Between a water valve's iron body and its disc lies this seal, which must also seal against both pipe flanges and round two stems. All sizes are from the disc's centre: the body offers a band of 50 mm bore and 22 mm width with 1 mm chamfers, and recesses of 68 mm diameter in faces 33 mm apart; the disc is 42.3 mm across and 5 thick, with 19 mm hubs that end 19 mm out; the stems are 13.93 mm in diameter, and their 12.6 mm tips pass through first. It works at 16 bar in water of 0 to 100 °C, is changed by hand in a body that doesn't split, and 10,000 are needed a year.

EPDM stands hot water and is soft enough to fold into a one-piece body. The section is a U that wraps the band, with a lip in each recess.

Every seal comes from a planned squeeze. The bore is 41.2 mm, so the disc presses in 0.55 mm all round. It keeps that size over a land 8 mm wide, then opens to 50 mm at the faces, which leads the disc in. Two flats lie 18.1 mm from the centre, and the hubs press 0.9 mm into them at every angle of the disc. The stem holes are 13.2 mm: the tips pass freely, and the stems then stretch the rubber.

Each face has three ring-shaped beads, standing 1 mm proud of the body, with valleys between them that let the beads flatten as the flanges close. The valleys' floors stand 0.3 mm proud too, so they are full before the flanges meet the body; the rest of the rubber bulges into the mouth, where the disc passes 9 mm clear of the liner as moulded at the faces, a gap that closes toward the land and the flats. The ring is moulded between two halves that shape its faces and bore. The groove between the lips is 9 mm deep and would lock in them, so two side cores, each half a ring, fill it and carry the pins for the stem holes; they draw outward along the stems.

The model, in FreeCAD:

```python
"""Liner."""

import FreeCAD as App
import Part
from FreeCAD import Vector

FACE_TO_FACE = 33  # EN 558 series 20, DN40
BAND_D, BAND_W, BAND_CHAMFER = 50, 22, 1  # the band that the liner wraps
LINER_D, LINER_MOUTH = 68, 50  # the liner is drawn as moulded, before disc, stems and pipe flanges squeeze it
LINER_BORE, LINER_LAND, LINER_HOLE = 41.2, 8, 13.2  # smaller than disc and stems
BEADS, BEAD_FOOT, BEAD_TOP = 3, 0.3, 1  # how far they stand proud of the body
HUB_D, HUB_END = 19, 19
HUB_SQUEEZE = 0.9  # of the liner's flats
FACE = FACE_TO_FACE / 2

band, corner, lip, mouth = BAND_W / 2, BAND_CHAMFER, LINER_D / 2, LINER_MOUTH / 2
foot, pitch = FACE + BEAD_FOOT, (lip - mouth) / BEADS

# Flats on which the disc's hubs seal
flat = HUB_END - HUB_SQUEEZE
inside = Part.makeCylinder(mouth - 0.2, FACE_TO_FACE, Vector(0, -FACE, 0), Vector(0, 1, 0))
flats = [
    Part.makeCone(
        HUB_D / 2, HUB_D / 2 + mouth - flat, mouth - flat, Vector(0, 0, end * flat), Vector(0, 0, end)
    ).common(inside)
    for end in (1, -1)
]

# Ring, with beads on both faces
side = [Part.makeLine(Vector(0, LINER_LAND / 2, LINER_BORE / 2), Vector(0, foot, mouth))]
for r in (mouth + k * pitch for k in range(BEADS)):
    bead = Part.Arc(
        Vector(0, foot, r), Vector(0, FACE + BEAD_TOP, r + pitch / 2), Vector(0, foot, r + pitch)
    )
    side.append(bead.toShape())
side += Part.makePolygon([
    Vector(0, foot, lip),
    Vector(0, band, lip),
    Vector(0, band, BAND_D / 2 + corner),
    Vector(0, band - corner, BAND_D / 2),
]).Edges
other_side = [edge.mirror(Vector(0, 0, 0), Vector(0, 1, 0)) for edge in reversed(side)]
seat = Part.makeLine(Vector(0, band - corner, BAND_D / 2), Vector(0, corner - band, BAND_D / 2))
land = Part.makeLine(Vector(0, -LINER_LAND / 2, LINER_BORE / 2), Vector(0, LINER_LAND / 2, LINER_BORE / 2))
profile = Part.Wire(side + [seat] + other_side + [land])
ring = Part.Face(profile).revolve(Vector(0, 0, 0), Vector(0, 1, 0), 360)

# Holes for the stems
stems = Part.makeCylinder(LINER_HOLE / 2, LINER_D, Vector(0, 0, -LINER_D / 2))

result = ring.multiFuse(flats).cut(stems)
Part.show(result)
```
